We need the touch bumper for the front of an indoor delivery robot, 200 a year. It wraps round the front corners and slides back 6 mm when touched; one corner may go in alone.

Heights are from the floor, widths from the mid-plane, lengths from the chassis plate's front edge. Four round posts of 25 mm will be fixed to its inner face and cut to suit it: two at 60 each side, 81 high, and two at 106, 92 high. The base's side covers stand 194 from the mid-plane at 30 high and lean in 1.5 degrees upward. The bumper's ends must pass outside them.

Stay below 120 high, at least 20 off the floor, and within 40 ahead. Raised wheel panels begin 137 behind the edge. Switches trip at about 15 N, so it must be light. It gets wiped with disinfectant.

The bumper has to be a light, smooth band that holds its shape while about 15 N moves it. Vacuum-formed ABS with a 3 mm wall does that, and at 200 a year a single raised tool is enough. The walls lean 1.5 degrees so that the part leaves the tool.

The front is bowed to a radius of 1,500 and turns into corners of 88. At its lower edge it is 402 wide, which leaves 4 mm between its inner face and the side covers, so the ends slide past them. They reach 66 behind the plate's edge, well short of the wheel panels.

It runs from 28 to 111 high. The upper posts reach 104.5, so the top just covers them. That top is routed back to a flange, 19 wide in the middle, which stiffens the edge and runs out along the sides. The upper corners of the rear ends have 12 mm radii, as people brush against them.

CAD program (CadQuery, mm):

```python
"""Bumper. The front is -x, and z is up from the floor. The mid-plane is y = 0, and the chassis plate's front edge lies at x = -208."""

import math
import cadquery as cq

WALL = 3
FRONT, REAR, FRONT_BOW, FRONT_CORNER, REAR_CORNER = -230, 222, 1500, 82, 72
DRAFT = 1.5
SLOPE = math.tan(math.radians(DRAFT))
SKIRT_HALF = 194
SLOT_Z = 228
BUMPER_FRONT, BUMPER_HALF, BUMPER_CORNER, BUMPER_END = -241, 201, 88, -142
BUMPER_Z = 28
BUMPER_TOP = 111
BUMPER_FALL = 19
BUMPER_ROUND = 12
BUMPER_KNEE_X, BUMPER_END_Z = -200, 99


def plan(half, inset=0, front=FRONT, corner=FRONT_CORNER):
    """An outline from above, for the bumper or the opening in its top: a bowed front, straight sides and round corners."""
    half, rear, bow = half - inset, REAR - inset, FRONT_BOW - inset
    shoulder = front + FRONT_BOW - math.sqrt(bow**2 - half**2)
    return (
        cq.Sketch()
        .arc((shoulder, half), (front + inset, 0), (shoulder, -half))
        .segment((rear, -half))
        .segment((rear, half))
        .close()
        .assemble()
        .vertices("<X")
        .fillet(corner - inset)
        .reset()
        .vertices(">X")
        .fillet(REAR_CORNER - inset)
        .reset()
    )


def bumper_seam():
    """From the side: the bumper's falling top and rounded end."""
    return (
        cq.Workplane("XZ")
        .polyline([(-300, 0), (BUMPER_END, 0), (BUMPER_END, BUMPER_END_Z),
                   (BUMPER_KNEE_X, BUMPER_TOP), (-300, BUMPER_TOP)])
        .close()
        .extrude(300, both=True)
        .edges(">(1,0,1)")
        .fillet(BUMPER_ROUND)
    )


def bumper_body(inset=0, bottom=BUMPER_Z):
    """The bumper as a solid that runs on past its ends; its top falls toward the sides."""
    top, end = BUMPER_TOP - inset, BUMPER_END + 22
    start = 2 * BUMPER_FRONT - end
    outline = plan(BUMPER_HALF, inset + (bottom - BUMPER_Z) * SLOPE, BUMPER_FRONT, BUMPER_CORNER)
    side = (
        cq.Workplane("XZ")
        .moveTo(end, top - BUMPER_FALL)
        .threePointArc((BUMPER_FRONT, top), (start, top - BUMPER_FALL))
        .lineTo(start, 0)
        .lineTo(end, 0)
        .close()
        .extrude(300, both=True)
    )
    return (
        cq.Workplane("XY", origin=(0, 0, bottom))
        .placeSketch(outline)
        .extrude(BUMPER_TOP + 10 - bottom, taper=DRAFT)
        .intersect(side)
        .faces(">Z")
        .edges("not >X")
        .fillet(5 - inset)
    )


def bumper_opening():
    return plan(SKIRT_HALF + 1.5, 0, FRONT + 10, BUMPER_CORNER - 10)


result = (
    bumper_body()
    .intersect(bumper_seam())
    .cut(bumper_body(WALL, BUMPER_Z - 10))
    .cut(cq.Workplane("XY").placeSketch(bumper_opening()).extrude(SLOT_Z))
)
```
